A filament spool lies flat in a printer's lid and turns on an upright post. Heights are from the deck, in mm.
- The deck is 4 thick. An M5 × 10 screw comes up through it on the axis.
- A plastic well surrounds the post. Its floor lies from 25 to 27, with a hole 18 across.
- Two 608 bearings (bore 8, inner ring 12.5 across) and a spacer between them make a stack 42 high that starts at 30. Only the inner rings may be clamped.
- An M5 screw from above presses a cap on the stack and reaches 9.5 below its top.
- The full spool weighs 12 N. If it snags, the feeder pulls the filament sideways with 73 N, at up to 93.
- The post shows when the cap is off, and must not rust.
- 200 a year.

A snagged spool sets the strength. The pull of 73 N acts up to 63 mm above the lower bearing's seat, so the 8 mm journal sees 4,600 N mm there. Over π × 8³ / 32 = 50 mm³ that is 91 MPa, which 303 stainless carries with a good margin. It also turns well and doesn't rust.

The base is 16 mm across and 28 mm high. It passes the well's hole with 1 mm all round and gives the deck screw a broad foot. Above it, a 12 mm neck rises 2 mm to the seat at 30 mm, so the post touches the 12.5 mm inner ring and nothing that turns.

The journal ends at 71.7 mm, 0.3 mm below the top of the stack, so the cap clamps the bearings and not the post. Both ends have M5 threads 11 mm deep. The base is turned first, then the journal against the tailstock, since it is slender.

The part in CadQuery (millimetres):

```python
"""Spool post."""

from math import radians, tan
import cadquery as cq

HEIGHT = 640
PLATE = 4
DECK_Z = 540
DECK_TOP = DECK_Z + PLATE
SHAFT_D = 8
SPOOL_W = 63
SPOOL_Z = HEIGHT - SPOOL_W
SPINDLE_D, SPINDLE_NECK_D, SPINDLE_BASE = 16, 12, 28
REEL_L = 42
REEL_FLANGE_T = 3
REEL_Z = SPOOL_Z - REEL_FLANGE_T
PITCH = {3: 0.5, 4: 0.7, 5: 0.8, 6: 1, 8: 1}
LEAD = 0.4  # lead-in chamfers and broken edges


def half_section(*points):
    """An outline of (radius, z) to revolve about z."""
    return cq.Workplane("XZ").polyline(points).close()


def drilled_depth(size, depth):
    return depth + 3 * PITCH[size]


def tapped_hole(size, depth):
    """A blind tapped hole from z = 0 downward, with the core drill's run-out and point."""
    core, deep = (size - PITCH[size]) / 2, drilled_depth(size, depth)
    return half_section(
        (0, 0),
        (size / 2, 0),
        (size / 2, -depth),
        (core, -depth),
        (core, -deep),
        (0, -deep - core / tan(radians(59))),
    ).revolve(360, (0, 0, 0), (0, 1, 0))


SPINDLE_SHOULDER = REEL_Z - DECK_TOP
SPINDLE_L, SPINDLE_TAP = SPINDLE_SHOULDER + REEL_L - 0.3, 11

base, neck, r = SPINDLE_D / 2, SPINDLE_NECK_D / 2, SHAFT_D / 2
hole = tapped_hole(5, SPINDLE_TAP)
post = (
    half_section(
        (0, 0),
        (base, 0),
        (base, SPINDLE_BASE),
        (neck, SPINDLE_BASE),
        (neck, SPINDLE_SHOULDER),
        (r, SPINDLE_SHOULDER),
        (r, SPINDLE_L - LEAD),
        (r - LEAD, SPINDLE_L),
        (0, SPINDLE_L),
    )
    .revolve(360, (0, 0, 0), (0, 1, 0))
    .cut(hole.rotate((0, 0, 0), (1, 0, 0), 180))
    .cut(hole.translate((0, 0, SPINDLE_L)))
)

result = post
```
